- Four of these hold two gear motors under the deck of a small robot car, one against each side face of each gearbox. 4,000 are needed a year.
- Datum: the deck's top face, at the middle of the opening that the bracket passes through.
- Deck: 3 mm thick; the opening is 10.3 mm long and 3.3 mm wide; on the outer side it is a notch in the deck's edge; on the inner side it runs into a pocket 14 mm long and 10 mm wide, which makes room for the upper screw's nut.
- Gearbox: its top bears on the deck's underside. Two M3 screws cross it, 5.5 and 23 mm below the datum, and pass through the bracket.
- The gearbox must be pushed up tight against the deck before the screws are tightened.
- On the outer side a turning wheel runs 4.5 mm from the gearbox's face, where its tyre bulges, 27 mm from the shaft's axis. Opposite the screws' heads, which lie on this side, it is at least 5.6 mm away.
- Load: 0.09 N m of motor reaction about a shaft 20.5 mm from the screws, so about 4.4 N; also the hanging weight of motor and wheel, 0.6 N. When a hand presses on the deck, the wheel tilts the gearbox, which pulls down on its inner side with 18 N.
- Dry indoor use.

The loads stay under 20 N and the part is flat, so 3 mm MDF cut by laser is enough. On the outer side it leaves 1.5 mm to the wheel. The screws' heads stand 2.4 mm further out, but nearer the axis than the tyre's bulge, and clear the wheel by about 0.7 mm, because their edges are rounded; a square-edged head of the same size would have only 0.2 mm.

The shape is a tee. Its 17 mm head spans the 10.3 mm opening and rests 3.35 mm on the deck at each end, so the bracket hangs by itself while the screws go in. The leg is 10 mm wide and 27.5 mm long, with 1 mm chamfers at its foot to find the opening.

The screw holes are upright slots, 3.2 mm wide and 4 mm high. An M3 screw can move 0.5 mm up or down in them, which lets the gearbox close against the deck. That leaves 3.4 mm of MDF beside each slot and 2.5 mm below the lower one. Even on one screw, 18 N over a 3 x 3 mm bearing area is only 2 MPa.

The part in OpenSCAD (millimetres):

```openscad
// Motor bracket, drawn lying flat: y points up in the car. The origin is under the head, which rests on the deck, on one face of the sheet.

$fn = 96;

M3_CLEAR = 3.2;
WHEEL_D = 66;
AXLE_Z = WHEEL_D / 2;
GEARBOX_W = 22.5;
FIX_PITCH = 17.5;
SHEET = 3;
DECK_UNDER = AXLE_Z + GEARBOX_W / 2;  // it lies on the gearboxes
DECK_TOP = DECK_UNDER + SHEET;
BRACKET_HEAD = [17, 7];
BRACKET_LEG = 10;
BRACKET_FOOT = 4.5;
BRACKET_SLOT = M3_CLEAR + 0.8;  // long holes let the gearbox be pushed up against the deck
LEG_CHAMFER = 1;
eps = 0.01;

// Even places about zero.
function row(count, pitch) = [for (k = [0 : count - 1]) (k - (count - 1) / 2) * pitch];

axle = AXLE_Z - DECK_TOP;

module tee() {
    head = BRACKET_HEAD[0] / 2;
    leg = BRACKET_LEG / 2;
    foot = axle - FIX_PITCH / 2 - BRACKET_FOOT;
    polygon([
        [-head, BRACKET_HEAD[1]],
        [-head, 0],
        [-leg, 0],
        // leads the leg into its slot
        [-leg, foot + LEG_CHAMFER],
        [-leg + LEG_CHAMFER, foot],
        [leg - LEG_CHAMFER, foot],
        [leg, foot + LEG_CHAMFER],
        [leg, 0],
        [head, 0],
        [head, BRACKET_HEAD[1]]
    ]);
}

module slot(length, d) {
    hull()
        for (y = row(2, length - d))
            translate([0, y]) circle(d = d);
}

difference() {
    linear_extrude(SHEET) tee();
    for (y = row(2, FIX_PITCH))
        translate([0, axle + y, -eps])
            linear_extrude(SHEET + 2 * eps) slot(BRACKET_SLOT, M3_CLEAR);
}
```
